Behind a turntable's deck we need a base that carries the belt motor and roofs a power-supply tray. Datum: yaw axis, y rearward, z from the deck's top.

- The deck ends at y = 355 and has M6 threads at (±90, 285) and (±90, 338).
- The tray's floor is at z = −80. Its end walls' inner faces are at y = 359 and 788, and the front wall ends at z = −1. Its M6 pillars reach z = 0 at (±116, 385) and (±116, 745); the frame below bears the rear pair.
- On top stand M6 pillars for the motor at (±105, 713) and (±105, 755), and for a guard at (±113, 310) and (±113, 670). M6 studs in the deck hold the guard's front pair.
- Side panels, inner faces at x = ±131, take M4 screws at y = 402 and 720, z = −48.
- Two cable clips need M4 threads at (67, 400) and (67, 540). Leads rise at (98, 622) through a 20 mm grommet.

The belt pulls the motor toward the turntable with up to 1,050 N, at z = 29. Five a year.

A base and two side walls in one piece suggest a folded channel: 3 mm 5052-H32, cut by laser and bent twice. The alloy bends well at an inner radius of 3 mm.

The channel is 262 mm wide, so the panels lie flat on its sides. Its legs are 82 mm deep and end 1 mm above the tray's floor. It runs from y = 362 to 785 mm, 3 mm clear of both end walls.

A flat tongue, 244 mm wide, reaches forward onto the deck and takes its four screws. The bends start behind the deck's edge, since the legs could not pass through it.

The short flat strip between deck and bends is the weakest section. The belt bends it with at most 1,050 × 0.028 = 29 N·m, or 80 MPa. Holes of 5.4 mm take self-clinching nuts where a thread is needed in the sheet.

CAD program (CadQuery, mm):

```python
"""Drive channel. z = 0 is its top."""

import math
import cadquery as cq

PIPE_D = 28
TOP_Z = 326
REAR_Y = 745
PROP_X, PROP_Y = 116, (385, REAR_Y)
DECK_T = 8
DECK_Z = TOP_Z + PIPE_D // 2 + DECK_T
PITCH = 8
BELT_TEETH = 238
BIG_TEETH = 78
SMALL_TEETH = 26
BIG_R, SMALL_R = BIG_TEETH * PITCH / (2 * math.pi), SMALL_TEETH * PITCH / (2 * math.pi)
SPAN = (BELT_TEETH - (BIG_TEETH + SMALL_TEETH) / 2) * PITCH / 4
SPAN += math.sqrt(SPAN ** 2 - (BIG_R - SMALL_R) ** 2 / 2)  # from the yaw axis to the motor's
DRIVE_ANGLE = 87
MOTOR_Y = SPAN * math.sin(math.radians(DRIVE_ANGLE))
MOTOR_FOOT = (105, (-27, 15))
HOUSING_W = 262
CHANNEL_T, CHANNEL_LEG, CHANNEL_Y, TONGUE_W, TONGUE_Y, TONGUE_SCREWS = 3, 82, (362, 785), 244, 268, (90, (285, 338))
CHANNEL_TOP = DECK_Z + CHANNEL_T
GUARD_FOOT = (113, (310, 670))
PANEL_SCREW_Y = (402, 720)
PANEL_SCREW_Z = 300
DUCT_AT, DUCT_D = (98, 622), 20  # the 24 V leads rise here from the tray
CLIP_X, CLIP_Y, CLIP_SCREW = 55, (400, 540), 12
CLINCH_HOLE = 5.4
SIDES = (-1, 1)
CLEARANCE = {3: 3.4, 4: 4.5, 5: 5.5, 6: 6.6, 8: 9}


def both_sides(x, ys):
    return [(s * x, y) for s in SIDES for y in ys]


CHANNEL_TO_DECK, TRAY_PILLARS, GUARD_PILLARS = both_sides(*TONGUE_SCREWS), both_sides(PROP_X, PROP_Y), both_sides(*GUARD_FOOT)
MOTOR_PILLARS = both_sides(MOTOR_FOOT[0], [round(MOTOR_Y) + y for y in MOTOR_FOOT[1]])
CLIP_SCREWS = [(CLIP_X + CLIP_SCREW, y) for y in CLIP_Y]


def bent_u(width, leg, t, ys):
    """A sheet with two bends of radius t. Its outer face lies at 0, and the legs reach down."""
    length = ys[1] - ys[0]
    outside = (
        cq.Workplane("XY", origin=(0, ys[0], -leg))
        .box(width, length, leg, centered=(True, False, False))
        .edges("|Y and >Z").fillet(2 * t)
    )
    inside = (
        cq.Workplane("XY", origin=(0, ys[0], -leg))
        .box(width - 2 * t, length, leg - t, centered=(True, False, False))
        .edges("|Y and >Z").fillet(t)
    )
    return outside.cut(inside)


tongue = cq.Workplane("XY", origin=(0, TONGUE_Y, -CHANNEL_T)).box(
    TONGUE_W, CHANNEL_Y[0] - TONGUE_Y, CHANNEL_T, centered=(True, False, False)
)
panel_holes = (
    cq.Workplane("YZ")
    .pushPoints([(y, PANEL_SCREW_Z - CHANNEL_TOP) for y in PANEL_SCREW_Y])
    .circle(CLINCH_HOLE / 2)
    .extrude(HOUSING_W, both=True)
)

channel = (
    bent_u(HOUSING_W, CHANNEL_LEG, CHANNEL_T, CHANNEL_Y)
    .union(tongue)
    .copyWorkplane(cq.Workplane("XY"))
    .pushPoints(CHANNEL_TO_DECK + TRAY_PILLARS + GUARD_PILLARS + MOTOR_PILLARS)
    .hole(CLEARANCE[6], CHANNEL_T)
    .pushPoints([DUCT_AT])
    .hole(DUCT_D, CHANNEL_T)
    .pushPoints(CLIP_SCREWS)
    .hole(CLINCH_HOLE, CHANNEL_T)
    .cut(panel_holes)
)

result = channel
```
